A drone's autopilot sits on this shelf above the power board. x is right and y forward from the middle of the stack.
- Four M3 standoffs carry it at (±30, ±18) mm, 18 mm above the board.
- The autopilot, 82 x 50 mm, rests on four soft pads, each 14 x 14 x 4 mm, at (±33, 0) and (0, ±17).
- Two battery leads, each 4 mm thick, are soldered to the board at (39, 16) and (49, 16). They rise and then run forward. People lift the battery's plug out on these leads, so neither pull nor bending may reach the solder.
- Design pull: 31 N, an 800 g battery hanging on the leads at 4 g.
- Free room: 60 mm to the right, 50 mm forward, less what stands there at the shelf's height: the speed controller's plug, 8.2 x 15.6 mm, at (47, -12), and the battery, 65 mm wide and centred, from 35.5 mm forward (from 29.5 mm while it is lifted in or out). Behind, the wing's 14 mm sleeve crosses from left to right, its axis 35 mm from the middle.
- It must be light.
- Quantity: 1,000 a year.

Two jobs share one flat piece: a shelf for the autopilot and an anchor for the battery leads. I drew it to be cut by laser from 3 mm five-ply birch plywood, its face grain running forward, which is light, insulates, and needs no tool.

The shelf is 82 x 52 mm, just over the autopilot's footprint. A 42 x 14 mm slot in the middle saves weight between the four pads.

At the front right an ear reaches 17 mm past the edge, centred over the two leads. Notches on both sides leave a neck 8 mm wide, exactly two leads side by side. A cable tie drawn round neck and leads can't slide off, and it takes any pull before the solder does. Leads pulled upward bear on the ear's front edge, 10.5 mm from the back of the neck, and bend the neck most: 31 × 10.5 / 12 = 27 MPa. Five-ply birch stands that along its face grain, where it bears about 50 MPa; across the grain it bears about 29, and three-ply only about 10. The ear's root, 13.9 mm long between its two inner corners, is bent mostly across the grain: 31 × 13.6 / 20.9 = 20 MPa, which five plies stand and three don't. But the pull also twists this root, as it acts 20 mm along from the root's middle: 31 × 20 / 36 = 17 MPa of shear, where birch plywood bears only about 10. As drawn, the ear can tear off under the design pull. The shelf must be 5 mm thick, still of five plies, and its screws 2 mm longer: that leaves 31 × 13.6 / 58 = 7 MPa of bending and 31 × 20 / 92 = 7 MPa of shear, for about 6 g more. Turn a first shelf upside down and hang 3.2 kg on its leads before the rest are cut.

CAD program (OpenSCAD, mm):

```openscad
// Avionics tray. Its ear takes the pull and the bending of the battery leads off their solder joints

$fn = 96;

PLY = 3;
STACK_HOLES = [60, 36];
BATTERY_PADS = [[39, 16], [49, 16]];
AVIONICS_TRAY = [82, 52];
BATTERY_LEAD_D = 4;  // 12 AWG
CABLE_TIE = [3.6, 1.1];  // the tie's width and thickness
// an ear of the avionics tray: both battery leads are tied under its neck
TIE_EAR = [16, 30];
TIE_EAR_Y = 28;
TIE_NECK_Y = 35;
TIE_EAR_X = (BATTERY_PADS[0][0] + BATTERY_PADS[1][0]) / 2;
STACK = [for (i = [-1, 1], j = [-1, 1]) [i * STACK_HOLES[0] / 2, j * STACK_HOLES[1] / 2]];

module rounded_rectangle(size, r) {
    offset(r = r)
        square([size[0] - 2 * r, size[1] - 2 * r], center = true);
}

module slot(length, width) {
    hull()
        for (i = [-1, 1])
            translate([i * (length - width) / 2, 0])
                circle(d = width);
}

module tray() {
    linear_extrude(height = PLY)
        difference() {
            union() {
                rounded_rectangle(AVIONICS_TRAY, 5);
                translate([TIE_EAR_X, TIE_EAR_Y])
                    rounded_rectangle(TIE_EAR, 3);
            }
            for (i = [-1, 1])
                translate([TIE_EAR_X + i * (2 * BATTERY_LEAD_D + 10) / 2, TIE_NECK_Y])
                    rounded_rectangle([10, CABLE_TIE[0] + 1.4], 0.5);
            slot(42, 14);
            for (p = STACK)
                translate(p)
                    circle(r = 1.7);
        }
}

tray();
```
